The motor housing of an underwater robot is open at the bottom, and this part closes it. It also carries the electronics. Origin: robot's middle; z from the floor.
- Housing rim at z 84: a cross with a spine 80 mm wide from y -164 to 130, and wings 74 mm wide out to x ±122. Its wall is 4 mm thick, with a 9.7 mm flange outside and 22 holes for 3.5 mm screws, at most 53 mm apart.
- A flat rubber seal, 3 mm thick and 3.2 mm wide, lies under the wall's middle and wants 20 to 25% squeeze.
- Circuit board with four 2.9 mm screws at (±27, -75) and (±27, 41), underside at z 90.
- Four posts, 13 mm across, may press up from below at x ±27 and ±80, y 0, with about 150 N each.
- Water pressure 0.05 MPa. Yearly need: 3,000.

Outside pressure pushes this cover onto its seal, so the screws only have to squeeze the rubber. What matters is that the plate stays flat between them.

I make it 4 mm thick in glass-filled PBT, injection moulded. Ribs 7 mm deep run across the narrow way: nine under the spine and four under the wings. They leave the posts' landing places free, so those press on plain plate.

The seal lies in a groove 5 mm wide and 2.3 mm deep. The flange closes hard on the cover beside it, so a 3 mm seal is always squeezed by 0.7 mm, or 23%, however hard the screws are driven. The groove would leave only 1.7 mm of plate, so a raised band underneath gives back 1.5 mm along its whole length.

Four short bosses hold the board 6 mm above the plate, clear of its solder joints.

The model, in CadQuery:

```python
"""Box cover."""

import math
import cadquery as cq

SLIM_DRAFT = 0.6
DRAFT = 1
FINE_DRAFT = 0.52
PILOT = {4.2: 3.2, 3.5: 2.7, 2.9: 2.2}  # thread-forming screws
BOSS = {4.2: 8.5, 3.5: 7.5, 2.9: 6}
CLEAR = {2.9: 3.2, 3.5: 3.9, 4: 4.5, 4.2: 4.6, 5: 5.5, 6: 6.4}
SIDES = (-1, 1)
BOX_FOOT = 84
BOX_WALL = 4
FLANGE = 9.7
SPINE, SPINE_REAR, SPINE_FRONT, WING, WING_END = 40, -164, 130, 37, 122
END_SCREWS = [(WING_END + 6, s * 24) for s in SIDES]
BOX_SCREWS = [(s * x, y) for s in SIDES for x, y in [(45.5, -150), (45.5, -97), (47.5, -WING - 7.5), (47.5, WING + 7.5), (45.5, 85), (45.5, 124),
                                                     (88, -WING - 5.5), (88, WING + 5.5), *END_SCREWS]] + [(0, SPINE_REAR - 5.5), (0, SPINE_FRONT + 5.5)]
GROOVE_DEEP = 2.3
GROOVE_WIDE = 5
BOARD_Y = -17
BOARD_Z = 90
BOARD_HOLES = [(sx * 27, sy * 58) for sx in SIDES for sy in SIDES]


def slope(degrees):
    return math.tan(math.radians(degrees))


def box_plan(inset=0.0):
    """The outside of the box's wall at its flange, moved inward by inset: a spine for the pumps and two wings for the gearmotors."""
    spine, wing, wing_end = SPINE - inset, WING - inset, WING_END - inset
    half = [(spine, SPINE_REAR + inset), (spine, -wing), (wing_end, -wing), (wing_end, wing), (spine, wing), (spine, SPINE_FRONT - inset)]
    return (
        cq.Sketch()
        .polygon([*half, *((-x, y) for x, y in reversed(half)), half[0]])
        .vertices("not (<X or >X or <Y or >Y)")
        .fillet(12 + inset)
        .reset()
        .vertices("<X or >X")
        .fillet(7 - inset)
        .reset()
        .vertices("<Y or >Y")
        .fillet(9 - inset)
        .reset()
    )


def prism(start, end, draft, inset):
    """The box's plan drawn from start to end; a positive draft narrows it toward the end."""
    end_inset = inset + abs(end - start) * slope(draft)
    return (
        cq.Workplane("XY")
        .placeSketch(
            box_plan(inset).moved(cq.Location(cq.Vector(0, 0, start))),
            box_plan(end_inset).moved(cq.Location(cq.Vector(0, 0, end))),
        )
        .loft(ruled=True)
    )


def gasket_band(width, start, end, draft):
    """A band that runs under the middle of the box's wall."""
    return prism(start, end, draft, (BOX_WALL - width) / 2).cut(prism(start, end, -draft, (BOX_WALL + width) / 2))


foot = BOX_FOOT - BOX_WALL

spine_ribs = (
    cq.Workplane("XY", origin=(0, 0, foot))
    .pushPoints([(0, y) for y in range(-135, 120, 30)])
    .rect(2 * (SPINE - 3), 2.4)
    .extrude(-7, taper=2)
)
wing_ribs = (
    cq.Workplane("XY", origin=(0, 0, foot))
    .pushPoints([(x, 0) for x in (-95, -65, 65, 95)])
    .rect(2.4, 2 * (WING - 3))
    .extrude(-7, taper=2)
)
board_bosses = (
    cq.Workplane("XY", origin=(0, BOARD_Y, BOARD_Z))
    .pushPoints(BOARD_HOLES)
    .circle(BOSS[2.9] / 2)
    .extrude(BOX_FOOT - BOARD_Z, taper=-SLIM_DRAFT)
)
screw_holes = (
    cq.Workplane("XY", origin=(0, 0, BOX_FOOT))
    .pushPoints(BOX_SCREWS)
    .circle(CLEAR[3.5] / 2)
    .extrude(foot - 2 - BOX_FOOT, taper=SLIM_DRAFT)
)
board_pilots = (
    cq.Workplane("XY", origin=(0, BOARD_Y, BOARD_Z))
    .pushPoints(BOARD_HOLES)
    .circle((PILOT[2.9] + 0.1) / 2)
    .extrude(foot + 1.5 - BOARD_Z, taper=FINE_DRAFT)
)

result = (
    prism(BOX_FOOT, foot, DRAFT, -FLANGE)
    .union(gasket_band(GROOVE_WIDE + 1, foot, foot - 1.5, 15))
    .union(spine_ribs)
    .union(wing_ribs)
    .union(board_bosses)
    .cut(gasket_band(GROOVE_WIDE, BOX_FOOT, BOX_FOOT - GROOVE_DEEP, 3))
    .cut(screw_holes)
    .cut(board_pilots)
)
```
